The fixed half of a drone's outrunner motor must carry the windings and the rotor's two bearings; 360 a year are wanted, for wet salt air. With z up from the 56 mm wide housing it stands on, the housing offers a 28.1 mm recess 1.3 deep, four M4 screws on a 40 mm circle, at 45° to the x axis and reaching 7 mm up, and three phase leads in 4.5 mm bushes at (−25, ±13) and (−27.5, 0). The stator has a 30 mm bore and lies from z = 12 to 24, with coil links down to 8.5 at radius 25.5 to 30.5; the bearings are 12 × 24 × 6 and lie at z = 6 to 12 and 27.2 to 33.2; the rotor's ring, 84.6 inside, turns above z = 4. The rotor pulls up with 75 N, rocks with 5 N m and twists with 3 N m.

Stator and bearings must share one axis, so I turn the whole base from 6061: flange, hub and a hollow post.

The post is 29.96 mm across for the stator to be bonded on. Each bearing seat is 23.985 mm, a light press. Between them the bore narrows to 21 mm. The lower ring goes in from below against that shoulder, so the rotor's lift presses it home. The ring centres are 21.2 mm apart, and 5 N m puts 236 N on each.

A 79 mm flange only 3 mm thick spreads the foot and stays below the turning ring. Three millimetres is too little thread for M4, so a 48 mm hub raises the middle to 7.5 mm, still 1 mm under the coil links. A 28 mm pilot centres the base on the housing. Ten 11 mm holes at 31 mm radius lighten the flange, and those that reach past the housing's sides let air up to the windings. They leave out the side where the phase leads rise.

CAD program (CadQuery, mm):

```python
"""Motor base; z = 42 is the housing's top, where the brief has z = 0."""

import math
import cadquery as cq

LEAD_IN = 0.5


def swung(point, angle):
    """A point of the plan, turned about the origin."""
    c, s = math.cos(math.radians(angle)), math.sin(math.radians(angle))
    return (point[0] * c - point[1] * s, point[0] * s + point[1] * c)


HOUSING_Z1 = 42
PHASE_HOLES = [(-25, -13), (-27.5, 0), (-25, 13)]
PHASE_HOLE_D = 4.5
MOTOR_HOLES, MOTOR_CIRCLE = 4, 40
PILOT_D = 28
PILOT_L = 1
BASE_D, BASE_RIM_Z, BASE_HUB_D, BASE_HUB_Z, BASE_STEP_D, STATOR_BORE = 79, 45, 48, 49.5, 33, 30
BASE_VENTS, BASE_VENT_R, BASE_VENT_D = (-117, -91, -65, -39, -13, 13, 39, 65, 91, 117), 31, 11
BEARING_D = 24
BEARING_W = 6
BEARING_STOP_D = 21
LOW_BEARING_Z, POST_Z = 48, 75.2
STATOR_Z = 54


def lathe_z(profile):
    """A piece that is turned about z, from (z, diameter) pairs."""
    return cq.Workplane("XZ").polyline([(d / 2, z) for z, d in profile]).close().revolve(360, (0, 0), (0, 1))


MOTOR_SCREWS = [swung((MOTOR_CIRCLE / 2, 0), 360 / MOTOR_HOLES * (k + 0.5)) for k in range(MOTOR_HOLES)]
BASE_TOP = [(BASE_RIM_Z, BASE_D), (BASE_RIM_Z, BASE_HUB_D), (BASE_HUB_Z, BASE_HUB_D), (BASE_HUB_Z, BASE_STEP_D), (STATOR_Z, BASE_STEP_D), (STATOR_Z, STATOR_BORE - 0.04),
            (POST_Z - LEAD_IN, STATOR_BORE - 0.04), (POST_Z, STATOR_BORE - 1)]
SEAT_D = BEARING_D - 0.015  # the rings go in with retaining compound, which holds them when the post is hotter than 70 C
BASE_UPPER_SEAT = [(POST_Z, SEAT_D + 0.6), (POST_Z - 0.3, SEAT_D), (POST_Z - BEARING_W, SEAT_D), (POST_Z - BEARING_W, BEARING_STOP_D)]
BASE_LOWER_SEAT = [(LOW_BEARING_Z + BEARING_W, BEARING_STOP_D), (LOW_BEARING_Z + BEARING_W, SEAT_D), (HOUSING_Z1 - PILOT_L + 0.3, SEAT_D), (HOUSING_Z1 - PILOT_L, SEAT_D + 0.6)]
BASE_UNDER = [(HOUSING_Z1 - PILOT_L, PILOT_D - 0.6), (HOUSING_Z1 - PILOT_L + 0.3, PILOT_D), (HOUSING_Z1, PILOT_D), (HOUSING_Z1, BASE_D - 4), (HOUSING_Z1 + 2, BASE_D)]
BASE_VENT_HOLES = [swung((BASE_VENT_R, 0), a) for a in BASE_VENTS]

result = lathe_z([*BASE_TOP, *BASE_UPPER_SEAT, *BASE_LOWER_SEAT, *BASE_UNDER])
for points, d in ((MOTOR_SCREWS, 4), (PHASE_HOLES, PHASE_HOLE_D), (BASE_VENT_HOLES, BASE_VENT_D)):
    result = result.cut(cq.Workplane("XY").pushPoints(points).circle(d / 2).extrude(POST_Z + 1))
```
